Between a robot's tool flange and a gripper plate 105 mm away, this piece carries 200 kg whose centre may lie 300 mm to the side. The flange follows ISO 9409-1-125-6-M10: six M10 threads on a 125 mm circle, a recess of Ø80, 8 mm deep, and a Ø10 dowel hole on the same circle, 30° from a thread. The plate has six holes for M10 on a 174 mm circle, midway between the flange's threads, round an opening of Ø146, and fitters swap grippers often in an oily shop; the piece counts towards the payload, and 400 are needed a year.

Because its weight comes off the payload, the adapter is 6061-T6, turned hollow: Ø200 outside, Ø148 inside, closed by an 18 mm web at the flange.

The 26 mm wall puts the plate's 174 mm circle in its middle, so six threaded holes, 24 mm deep, fit straight into its end. Plain M10 threads in the aluminium would wear with each swap at the plate. So the holes are threaded Ø11.95 × 1.5 for steel wire thread inserts M10 × 15, which sit just below the face, with their tangs broken off to let the screws pass; 7 mm of wall is left on either side.

At the flange, a load 300 mm to the side makes 590 N·m. With its share of the weight, the most loaded of six screws then sees about 4 × 590 / (6 × 0.125) + 1,960 / 6 = 3,470 N, or 3.5 kN, little for an M10. Their heads lie inside the hollow with 3.5 mm to the wall, and a key reaches them through the plate's opening, so the gripper comes off with or without its adapter.

A spigot of Ø79.96 × 6 mm centres the piece in the recess. The dowel hole is reamed to 9.98 mm: the dowel is pressed in here, stays with the adapter and lets it fit on the flange in one position only. Without a dowel of its own, the plate, taken off alone, would go back on in any of six positions. So the wall's end has a second dowel hole, reamed to 9.98 mm and 14 mm deep, on the 174 mm circle midway between two threads. A Ø10 × 24 dowel is pressed in and stands out 10 mm; the plate's designer is asked for a hole of 10.01 mm to match, reamed right through at x = 87, y = 0. A Ø50 hole lightens the web.

CAD program (build123d, mm):

```python
"""Tool adapter. z = 0 is its end at the gripper plate; the robot's flange lies against it at z = 105."""

import math
from dataclasses import dataclass
from build123d import *

STOCK = 3
PLAY = 0.04
LEAD_IN = 0.8
CLEARANCE = {3: 3.4, 4: 4.5, 5: 5.5, 6: 6.6, 8: 9, 10: 11, 12: 13.5, 16: 17.5, 20: 22}


def facing(normal, across):
    """Gives the work plane through a point that looks along the normal."""
    return lambda x=0, y=0, z=0: Plane((x, y, z), across, normal)


UP, DOWN = facing((0, 0, 1), (1, 0, 0)), facing((0, 0, -1), (1, 0, 0))


def polar(radius, angle):
    return radius * math.cos(math.radians(angle)), radius * math.sin(math.radians(angle))


def ring(d, count, first=None):
    """Spots on a bolt circle; they straddle the x axis unless the first angle is given."""
    return tuple(polar(d / 2, (180 / count if first is None else first) + 360 * k / count) for k in range(count))


def both(size):
    return -size, size


def oblong(x0, x1, y0, y1, radius):
    return (x0, y0, radius), (x1, y0, radius), (x1, y1, radius), (x0, y1, radius)


def seen_from(face, other, spots):
    """The spots of the plane other, as they lie on the parallel plane face."""
    return tuple(tuple(face.to_local_coords(other.from_local_coords(spot)))[:2] for spot in spots)


@dataclass(frozen=True)
class Flat:
    """An oblong machined face."""
    face: Plane
    length: float
    width: float
    above: float = STOCK + 1
    corner: float = 10


@dataclass(frozen=True)
class Holes:
    """A pattern of holes that are drilled, tapped, reamed or sunk flat."""
    face: Plane
    spots: tuple
    d: float
    depth: float
    kind: str = "drill"
    through: bool = True
    pitch: float = 0


def clear(face, spots, screw, depth):
    return Holes(face, spots, CLEARANCE[screw], depth)


def tapped(face, spots, screw, depth, through=False, pitch=0):
    return Holes(face, spots, screw, depth, "tap", through, pitch)


@dataclass(frozen=True)
class Turned:
    """A round piece along z: steps of (diameter, from, to) outside and inside."""
    outside: tuple
    inside: tuple = ()
    edge: float = 0.5
    lead: float = 0  # length of a 20 degree cone for a seal's lip, on the +z end
    mouth: float = 0  # radius of the bore's edge at the +z end


FLANGE_RECESS = 80
FLANGE_SPOTS = ring(125, 6, 0)
DOWEL_SPOT = (polar(62.5, 30),)
ADAPTER_H, ADAPTER_WEB, ADAPTER_SPOTS = 105, 18, ring(174, 6)
INSERT_THREAD, INSERT_PITCH = 11.95, 1.5  # what a wire thread insert M10 x 15 is wound into
PLATE_DOWEL_SPOT = (polar(87, 0),)  # midway between two threads, so that the plate fits in one position only
ADAPTER = Turned(((200, 0, ADAPTER_H), (FLANGE_RECESS - PLAY, ADAPTER_H, ADAPTER_H + 6)), ((148, 0, ADAPTER_H - ADAPTER_WEB), (50, ADAPTER_H - ADAPTER_WEB, ADAPTER_H + 6)), 1)
ADAPTER_CUTS = (
    clear(UP(z=ADAPTER_H), FLANGE_SPOTS, 10, ADAPTER_WEB),
    Holes(UP(z=ADAPTER_H), seen_from(UP(), DOWN(), DOWEL_SPOT), 9.98, ADAPTER_WEB, "ream"),
    tapped(DOWN(), ADAPTER_SPOTS, INSERT_THREAD, 24, pitch=INSERT_PITCH),
    Holes(DOWN(), PLATE_DOWEL_SPOT, 9.98, 14, "ream", False),
)


def outline(points):
    """A face from corners (x, y) or (x, y, radius)."""
    corners, ends = [Vector(*p[:2]) for p in points], []
    for k, (point, corner) in enumerate(zip(points, corners)):
        if len(point) < 3:
            ends.append((corner,))
            continue
        a, b = (corners[k - 1] - corner).normalized(), (corners[(k + 1) % len(corners)] - corner).normalized()
        half, radius = math.acos(a.dot(b)) / 2, point[2]
        ends.append((corner + a * (radius / math.tan(half)), corner + (a + b).normalized() * (radius / math.sin(half) - radius), corner + b * (radius / math.tan(half))))
    edges = []
    for here, ahead in zip(ends, ends[1:] + ends[:1]):
        if len(here) == 3:
            edges.append(Edge.make_three_point_arc(*here))
        if (here[-1] - ahead[0]).length > 1e-6:
            edges.append(Edge.make_line(here[-1], ahead[0]))
    face = Face(Wire(edges))
    return face if face.normal_at().Z > 0 else -face


def spin(plane, profile, mode=Mode.ADD):
    """Revolves corners (radius, height) about the plane's normal."""
    with BuildSketch(Plane(plane.origin, plane.x_dir, -plane.y_dir)) as section:
        add(outline(profile))
    return revolve(section.sketch, Axis(plane.origin, plane.z_dir), mode=mode)


def pad(plane, points, start, end, edge=0, mode=Mode.ADD):
    """Extrudes an outline between two heights over the plane, with its edges rounded."""
    with BuildPart() as slab:
        with BuildSketch(plane.offset(start)):
            add(outline(points))
        extrude(amount=end - start, dir=plane.z_dir)
        if edge:
            fillet(slab.faces().filter_by(plane).edges(), edge)
    return add(slab.part, mode=mode)


def rounds(plane, d, start, end, spots=((0, 0),), bore=0, mode=Mode.ADD):
    """Extrudes circles or rings between two heights over the plane."""
    with BuildSketch(plane.offset(start)) as circles:
        with Locations(*spots):
            Circle(d / 2)
            if bore:
                Circle(bore / 2, mode=Mode.SUBTRACT)
    return extrude(circles.sketch, end - start, dir=plane.z_dir, mode=mode)


def cutters(cut):
    """What a face, a bore with its lead-in, or a pattern of holes takes away."""
    if isinstance(cut, Flat):
        return [pad(cut.face, oblong(*both(cut.length / 2), *both(cut.width / 2), cut.corner), 0, cut.above, mode=Mode.PRIVATE)]
    if isinstance(cut, Holes) and cut.kind == "drill" and not cut.through:
        drill = (0, -cut.depth - 0.3 * cut.d), (cut.d / 2, -cut.depth), (cut.d / 2, 1), (0, 1)
        return [spin(cut.face.shift_origin(cut.face.from_local_coords(spot)), drill, Mode.PRIVATE) for spot in cut.spots]
    if isinstance(cut, Holes):
        return [rounds(cut.face, cut.d, -cut.depth, 1, cut.spots, mode=Mode.PRIVATE)]
    if not cut.fit:
        return [rounds(cut.face, cut.d, -cut.depth, cut.above, cut.spots, cut.boss, Mode.PRIVATE)]
    r, boss, top = cut.d / 2, cut.boss / 2, cut.above
    bore = (0, -cut.depth), (r, -cut.depth), (r, -LEAD_IN), (r + LEAD_IN, 0), (0, 0)
    spigot = (boss, 0), (r, 0), (r, top), (boss - LEAD_IN, top), (boss, top - LEAD_IN)
    return [spin(cut.face.shift_origin(cut.face.from_local_coords(spot)), spigot if boss else bore, Mode.PRIVATE) for spot in cut.spots]


def machine(*cuts):
    if cuts:
        add([cutter for cut in cuts for cutter in cutters(cut)], mode=Mode.SUBTRACT)


def contour(steps, edge, side):
    """Corners (radius, z) along steps, chamfered where they stand out; side is 1 outside and -1 in a bore."""
    points = []
    for k, (d, start, end) in enumerate(steps):
        r = d / 2
        before, after = (d > 0 and (n not in range(len(steps)) or side * (d - steps[n][0]) > 2 * edge) for n in (k - 1, k + 1))
        points += [(r - side * edge, start), (r, start + edge)] if before else [(r, start)]
        points += [(r, end - edge), (r - side * edge, end)] if after else [(r, end)]
    return points


def bore_steps(blank):
    """The inside of a round piece from end to end; solid lengths have the diameter 0."""
    start, end = blank.outside[0][1], blank.outside[-1][2]
    reached = blank.inside[-1][2] if blank.inside else start
    return blank.inside + (((0, reached, end),) if reached < end else ())


def skin(blank):
    points = contour(blank.outside, blank.edge, 1)
    if blank.lead:
        d, _, end = blank.outside[-1]
        points[-2:] = (d / 2, end - blank.lead), (d / 2 - blank.lead * math.tan(math.radians(20)), end)
    return points


def turned(blank, *cuts):
    hollow = contour(bore_steps(blank), blank.edge, -1)
    if blank.mouth:
        d, _, end = blank.inside[-1]
        hollow[-2:] = [(d / 2, end, blank.mouth)]
    with BuildPart() as piece:
        spin(UP(), skin(blank) + hollow[::-1])
        machine(*cuts)
    return piece.part


result = turned(ADAPTER, *ADAPTER_CUTS)
```
